- Anchors the outer end of a clock mainspring to the inside of its barrel.
- Barrel wall: brass, 26.2 mm inside and 28.2 mm outside, with a radial 2.0 mm hole at mid-height.
- Spring: a strip 10 mm wide, 0.25 mm thick and 1,000 mm long, wound on an arbor with a 7 mm core. Its outer coil lies against the wall until the spring is wound hard. Its end has a keyhole: a 3.8 mm eye that runs into a slot 2.7 mm wide. The eye goes over the hook, then the strip slides along until the slot holds it.
- The next coils press on whatever stands inward of the strip.
- Outside the wall, turning parts leave 1.5 mm free.
- Load: up to 0.66 N·m on the barrel when someone winds hard against the stop, along the strip.
- The hook must never work loose, as the barrel is closed for years.
- Quantity: 1,500 a year.

Wound hard, the coils are packed on the arbor to a radius of 9.6 mm, and the strip runs straight from the hook to them. There 0.66 N·m is a pull of 69 N. At the hook's radius of 13 mm that is 51 N along the wall and 46 N inward, which lift the hook's head. On a 1.96 mm shank they make only 17 MPa in shear and 15 MPa in tension. If half of the inner head's lip takes the lift, 0.4 mm out from the neck, it bends at 110 MPa; soft C10C yields at about 200 MPa. So the fit of the keyhole and a permanent fixing set the shape.

I make it a shoulder rivet. The shank passes through the wall and is closed outside into a head of 2.8 x 0.4 mm, well inside the 1.5 mm of room. That asks for a ductile steel, so it is turned from C10C and left soft.

Inside, a 2.6 mm neck seats on the wall and fills the 2.7 mm slot. It is 0.35 mm long, so the 0.25 mm strip stays loose under the head. The inner head is 3.6 mm across: it passes the 3.8 mm eye but overlaps the slot by 0.45 mm on each side. It is 0.5 mm thick, so the hook stands only 0.85 mm into the coils.

The part in build123d (millimetres):

```python
"""Spring hook. A shoulder rivet through the barrel's wall; its head is wider than the slot of the spring's outer eye."""

from math import sqrt
from build123d import *

barrel_d = 28.2
barrel_bore = 26.2
hook_d = 2
hook_neck = (2.6, 0.35)
hook_head = (3.6, 0.5)  # wound hard to the stop, 46 N lift its lip: 110 MPa
hook_rivet = (2.8, 0.4)


def figure(points, plane=Plane.XY):
    """A closed outline through corners (x, y); a corner (x, y, r) is reached along an arc, clockwise if r is positive."""
    with BuildSketch(plane) as outline:
        with BuildLine():
            for a, b in zip(points, points[1:] + points[:1]):
                if len(b) == 3:
                    RadiusArc(a[:2], b[:2], b[2])
                else:
                    Line(a[:2], b)
        make_face()
    return outline.sketch


def half_section(profile, inside=None):
    """Of a turned piece: its outside as corners (radius, z) from the bottom up, closed by its inside from the top down, or by the axis."""
    return figure(profile + (inside or [(0, z) for r, z, *_ in (profile[-1], profile[0]) if r]), Plane.XZ)


def stepped(start, *steps, lead=0.1):
    """The outside of a shaft from steps of (diameter, up to), with a lead-in at each end."""
    corners = []
    for d, end in steps:
        corners += [(d / 2, start), (d / 2, end)]
        start = end
    (r0, z0), (r1, z1) = corners[0], corners[-1]
    return [(r0 - lead, z0), (r0, z0 + lead), *corners[1:-1], (r1, z1 - lead), (r1 - lead, z1)]


hook_seat_r = sqrt(barrel_bore**2 - hook_neck[0] ** 2) / 2  # where the hook's shoulder meets the wall


def hook_profile(riveted=True):
    d, outside = hook_d - 0.04, hook_seat_r - barrel_d / 2
    start = [outside - hook_rivet[1], (hook_rivet[0], outside)] if riveted else [outside - hook_rivet[1] * (hook_rivet[0] / d) ** 2]
    return stepped(*start, (d, 0), hook_neck, (hook_head[0], hook_neck[1] + hook_head[1]))


riveted = True

with BuildPart() as hook:
    revolve(half_section(hook_profile(riveted)), Axis.Z)

result = hook.part
```
